All cables enter a robot through a steel plate on the rear of its cast base. Water must not creep in behind that plate.

Datum: the middle of the plate.

- Plate: 208 wide, 134 high, corners rounded to 8 mm, 5 mm thick.
- Opening in the base: 168 wide, 98 high, corners rounded to 14 mm.
- Six M5 screws at x −95, 0 and 95, y ±59.
- Round each screw a steel ring, 10 mm across and 1 mm thick, sets the distance between plate and base.
- The face of the base is milled, the plate is painted sheet.
- The joint is opened only for repairs, and has to seal again afterwards.
- IP54; 1,500 a year.

Painted sheet held by six screws 95 mm or more apart is never quite flat, so the seal has to be soft. Closed-cell foam, 1.5 mm thick, is squeezed to the 1 mm that the rings allow. The rings take the screws' force, so the foam can't be crushed and springs back after a repair.

It is a closed frame that matches the plate outside and the opening inside, which gives 20 mm of land at the sides and 18 mm above and below.

The 10.2 mm holes for the rings break into that land. At the top and bottom rows 2.9 mm of foam is left outside them and 4.9 mm inside, so an unbroken band runs round on both sides of the screws.

One steel-rule die cuts frame and holes together from sheet.

The model, in OpenSCAD:

```openscad
// Connector gasket. The origin lies 147 mm below the middle of the plate, level with the underside of the base.

$fn = 96;

GASKET_FREE = 1.5;  // foam gaskets are squeezed by a third, down to steel rings at the screws
GASKET_STOP_OUTER = 10;

// u0, u1, v0, v1, radius
CONNECTOR_PLATE = [-104, 104, 80, 214, 8];
REAR_WINDOW = [-84, 84, 98, 196, 14];

CONNECTOR_BOLTS = [for (u = [-95, 0, 95], v = [88, 206]) [u, v]];

module oblong(u0, u1, v0, v1, radius) {
    offset(r = radius)
        offset(delta = -radius)
            translate([u0, v0])
                square([u1 - u0, v1 - v0]);
}

module outline(size) {
    oblong(size[0], size[1], size[2], size[3], size[4]);
}

linear_extrude(height = GASKET_FREE)
    difference() {
        outline(CONNECTOR_PLATE);
        outline(REAR_WINDOW);
        for (at = CONNECTOR_BOLTS)
            translate(at)
                circle(d = GASKET_STOP_OUTER + 0.2);
    }
```
